The man who works the slab lifter also needs somewhere to put the crane's pendant control. A pocket for it hangs on the handle's crossbar, a stainless tube of 28 mm diameter.

The pocket's front and sides exist already: a U of stainless sheet, 130 mm high and 75 wide inside, with inner bends of 1.5 mm radius. Measured from the plane of its rear edges, the inside of its front wall is 62.5 mm away. It is open at the back, top and bottom.

Your part closes the back and the bottom, and joins the pocket to the crossbar. The bar runs across the pocket at half its height, with its axis 14 mm behind the rear plane. The pocket leans 14°, its top toward the machine. It carries the pendant's weight and stands in spray and stone slurry. One per lifter, 150 a year.

Back and bottom can be one sheet with one fold, which saves a separate floor and the seam between the two. I use 1.5 mm stainless 304: it welds to the U and to the bar, and needs no paint in the wet.

The blank is 75 mm wide, to fit between the pocket's sides. The back is 130 mm high, and its rear face is flush with the U's rear edges. It therefore touches the crossbar along a line at half height, where it is welded. The fold at the bottom turns the floor forward, under the pendant.

The floor ends 61 mm from the rear plane, 1.5 short of the front wall. Its square corners would otherwise run into the U's inner bends. The fold has an inner radius of 1.5 mm. The piece is laser-cut, folded and tumbled, and passivated after welding.

With the pocket's lean of 14° the floor falls toward the fold, and the gap at the front is at the high edge. With that gap alone, water and slurry would stand up to 14 mm deep round the pendant's foot. So the floor has two drain holes of 10 mm diameter, centred 11 mm from the rear plane and 25 mm to either side of the middle; the laser cuts them with the blank. Their edges stay 3 mm clear of the bend, so that folding doesn't pull them out of round, and less than 1 mm of water is left in the fold.

The part in build123d (millimetres):

```python
"""Pocket back."""

from build123d import *

POCKET_W = 78
POCKET_D = 64
POCKET_H = 130
SHEET, SHEET_R = 1.5, 1.5
DRAIN_D, DRAIN_X, DRAIN_Y = 10, 25, -11  # near the fold, where the leaning floor is lowest


def folded(plane, outside, t=SHEET, r=SHEET_R):
    """The section of a bent sheet whose outer face runs anticlockwise through these points."""
    points = [Vector(p) for p in outside]
    normals = [(b - a).normalized().rotate(Axis.Z, 90) for a, b in zip(points, points[1:])]
    inside = [p + (m + n) * t / (1 + m.dot(n)) for p, m, n in zip(points, normals[:1] + normals, normals + normals[-1:])]
    with BuildSketch(plane) as section:
        Polygon(*points, *inside[::-1], align=None)
        for corners, radius in ((points, r + t), (inside, r)):
            fillet([section.vertices().sort_by_distance(corner)[0] for corner in corners[1:-1]], radius)
    return section.sketch


h = POCKET_H / 2
with BuildPart() as part:
    extrude(folded(Plane.YZ, [(SHEET + SHEET_R - POCKET_D, -h), (0, -h), (0, h)]), POCKET_W / 2 - SHEET, both=True)
    with Locations([(side * DRAIN_X, DRAIN_Y, -h) for side in (-1, 1)]):
        Hole(DRAIN_D / 2)

result = part.part
```
